Twelve separate coils sit on a star of teeth. Your sheet belongs to the ring that closes the magnetic path around them and locks them in. The ring is 60 mm long and has 120 sheets, 119 of them to this design: 3.57 million a year.

From the shaft's axis: the star has a tooth every 30 degrees from 0, each 11 mm wide, ending in a flat at radius 54 with a dovetail 1.5 high, 6 mm at the neck and 6.6 at the head. Its outline is 0.01 oversize all round, for a press fit. Outside lies an aluminium housing with a 122 H7 bore, put on at 170 °C. It must hold the ring at 130 °C against 21.5 N m. A 5 mm pin in the housing reaches in to radius 58.8 at 180 degrees and sets the ring's angle. The field alternates at up to 250 Hz.

The ring carries alternating flux, so I use M400-50A electrical steel, 0.5 mm thick, blanked and interlocked in a progressive die.

The outside is 122.2 mm, 0.2 over the housing's bore. At 170 °C the aluminium has opened by about 0.43, so it drops over. On cooling it grips, and it lets go only near 160 °C, or 134 in the widest bore.

Inside, the opening copies the star's twelve flats and dovetails at nominal size. Between two teeth the ring is 5.2 mm thick. That nearly matches half a tooth, 5.5, which is the flux that turns each way there.

A notch 5.1 wide takes the pin, and leaves 3.1 mm of steel. Its floor at radius 58.6 leaves the pin's end 0.2 free, so the pin sets the angle and doesn't push the ring off centre.

Six interlocks stand on a 116 circle behind every second tooth, starting at 30 degrees, so none meets the notch.

CAD program (FreeCAD, mm):

```python
"""Yoke lamination."""

import FreeCAD as App
import Part
from FreeCAD import Vector
from math import cos, radians, sin, tan

stator_bore = 122
sheet_t = 0.5
interlock_d, interlock_h, interlock_fit = 2, 0.25, 0.02
teeth = 12
shrink_fit = 0.2  # housing put on at 170 C; it stays tight up to 160 C in the tightest bore, 134 C in the widest
yoke_flat = 54
dovetail_neck = 6
dovetail_head = 6.6
dovetail_h = 1.5
punch_r = 0.3
yoke_lock_pcd = 116
pin_len = 5
pin_notch_w, pin_notch_at = 5.1, 58.6


def polar(r, angle):
    return r * cos(radians(angle)), r * sin(radians(angle))


def circle_of(pcd, count, first=0):
    return [polar(pcd / 2, first + k * 360 / count) for k in range(count)]


yoke_locks = circle_of(yoke_lock_pcd, teeth // 2, 360 / teeth)
half_slot = 180 / teeth


def rounded_polygon(corners, radius):
    points = [Vector(x, y, 0) for x, y in corners]
    arcs = []
    for before, corner, after in zip(points[-1:] + points[:-1], points, points[1:] + points[:1]):
        u = (before - corner).normalize()
        v = (after - corner).normalize()
        half = u.getAngle(v) / 2
        start = corner + u * (radius / tan(half))
        middle = corner + (u + v).normalize() * (radius / sin(half) - radius)
        end = corner + v * (radius / tan(half))
        arcs.append((start, middle, end))
    edges = []
    for arc, following in zip(arcs, arcs[1:] + arcs[:1]):
        edges.append(Part.Arc(*arc).toShape())
        edges.append(Part.LineSegment(arc[2], following[0]).toShape())
    return Part.Face(Part.Wire(edges))


def joint_outline():
    """Where star and yoke meet: twelve flats, each with a dovetail."""
    head = yoke_flat + dovetail_h
    flat = [(yoke_flat, -yoke_flat * tan(radians(half_slot))), (yoke_flat, -dovetail_neck / 2), (head, -dovetail_head / 2), (head, dovetail_head / 2), (yoke_flat, dovetail_neck / 2)]
    return [(x * c - y * s, x * s + y * c) for c, s in circle_of(2, teeth) for x, y in flat]


def notch_outline():
    x0, x1 = -pin_notch_at - pin_len, -pin_notch_at
    y = pin_notch_w / 2
    return [(x0, -y), (x1, -y), (x1, y), (x0, y)]


interlocks = yoke_locks
up = Vector(0, 0, sheet_t)

# the half turn puts the cylinder's seam in the pin notch
sheet = Part.makeCylinder((stator_bore + shrink_fit) / 2, sheet_t)
sheet = sheet.rotated(Vector(0, 0, 0), Vector(0, 0, 1), 180)
sheet = sheet.cut(rounded_polygon(joint_outline(), punch_r).extrude(up))
sheet = sheet.cut(rounded_polygon(notch_outline(), punch_r).extrude(up))

for x, y in interlocks:
    sheet = sheet.cut(Part.makeCylinder((interlock_d - interlock_fit) / 2, interlock_h, Vector(x, y, 0)))
sheet = sheet.multiFuse([Part.makeCylinder(interlock_d / 2, interlock_h, Vector(x, y, sheet_t)) for x, y in interlocks])

result = sheet.removeSplitter()
Part.show(result)
```
